Each of 200 gas cabinets a year has one emergency valve, in which this part is lifted by air at 4 to 7 bar and driven down 0.6 mm by a spring to shut the gas when the air fails. With the face on which the cylinder stands as datum, it runs in a 4.2 mm hole up to 3 mm, a 10 mm bore up to 15 mm and a 37 mm bore up to the lid at 46.5 mm; air enters at the floor of the 37 mm bore and must not escape up or down, and the valve's plastic button has its top at -14.3 mm when open. The spring, 22 mm outside and 15.6 mm inside, must be held at 24 mm under the lid, where it gives 310 N, falling to 290 N when shut; the room is at 10 to 40 °C.

The lowest air pressure decides whether the valve opens. The 37 mm bore less the 10 mm neck gives 997 mm², so 4 bar lifts with 399 N. That beats the spring's 310 N and an estimated 37 N of ring drag.

One turned piece of aluminium does every job. A 4 mm rod presses the button, at 290 / 12.6 = 23 MPa. The neck and the 6 mm thick disc each carry an O-ring, of 1.5 and 2 mm cord, in grooves that squeeze it by a fifth. The neck's ring keeps air from leaking down along the rod.

Above the disc a 15 mm post guides the spring from inside. It is 24 mm long, so it meets the lid when the valve is open and sets the spring's length.

Open, the disc stands 1.5 mm over the bore's floor. After the 0.6 mm stroke 0.9 mm is left, so the spring's force lands on the valve's seat even as that beds in. Rod, neck and grooves are cut in one chucking, which keeps them in line.

CAD program (OpenSCAD, mm):

```openscad
// Piston. Its rod presses the button; its top guides the spring and stops on the lid.

$fn = 96;

FOIL = 0.1;
LEDGE = 34.5;
DOME_OPEN = 0.7;
BONNET_Z = LEDGE + FOIL;
BONNET_H = 22;
BUTTON_H = 7;
STEM_Z = BONNET_Z + DOME_OPEN + BUTTON_H;
CYLINDER_BORE = 37;
CYLINDER_BASE = 15;
ROD = 4;
NECK = 10;
NECK_FLOOR = 3;
PISTON_T = 6;
PISTON_GAP = 1.5;
PISTON_STOP = 15;
STOP_CHAMFER = 0.5;
SHUT_SPRING_FITTED_LENGTH = 24;
ACTUATOR_Z = BONNET_Z + BONNET_H;
PISTON_TOP = CYLINDER_BASE + PISTON_GAP + PISTON_T;
CYLINDER_H = PISTON_TOP + SHUT_SPRING_FITTED_LENGTH;
RINGS = [[NECK, 1.5, 9], [CYLINDER_BORE, 2, PISTON_TOP - PISTON_T / 2]];  // each O-ring's bore, cord and height
RING_SQUEEZE = 0.2;  // of the cord
RING_ROOM = 1.4;     // of the cord

// A cylinder on the z axis.
module step(d, z0, z1) {
    translate([0, 0, z0]) cylinder(d = d, h = z1 - z0);
}

// The room around an O-ring's seat, open to the outside.
module groove(bore, cord, z) {
    d = bore - 2 * cord * (1 - RING_SQUEEZE);
    h = RING_ROOM * cord;
    rotate_extrude()
        translate([d / 2, z - h / 2])
            square([(CYLINDER_BORE - d) / 2, h]);
}

module piston() {
    difference() {
        union() {
            step(ROD, STEM_Z - ACTUATOR_Z, CYLINDER_BASE);
            step(NECK - 0.1, NECK_FLOOR + PISTON_GAP, PISTON_TOP);
            step(CYLINDER_BORE - 0.1, PISTON_TOP - PISTON_T, PISTON_TOP);
            step(PISTON_STOP, PISTON_TOP, CYLINDER_H - STOP_CHAMFER);
            translate([0, 0, CYLINDER_H - STOP_CHAMFER])
                cylinder(d1 = PISTON_STOP, d2 = PISTON_STOP - 2 * STOP_CHAMFER, h = STOP_CHAMFER);
        }
        for (ring = RINGS) groove(ring[0], ring[1], ring[2]);
    }
}

piston();
```
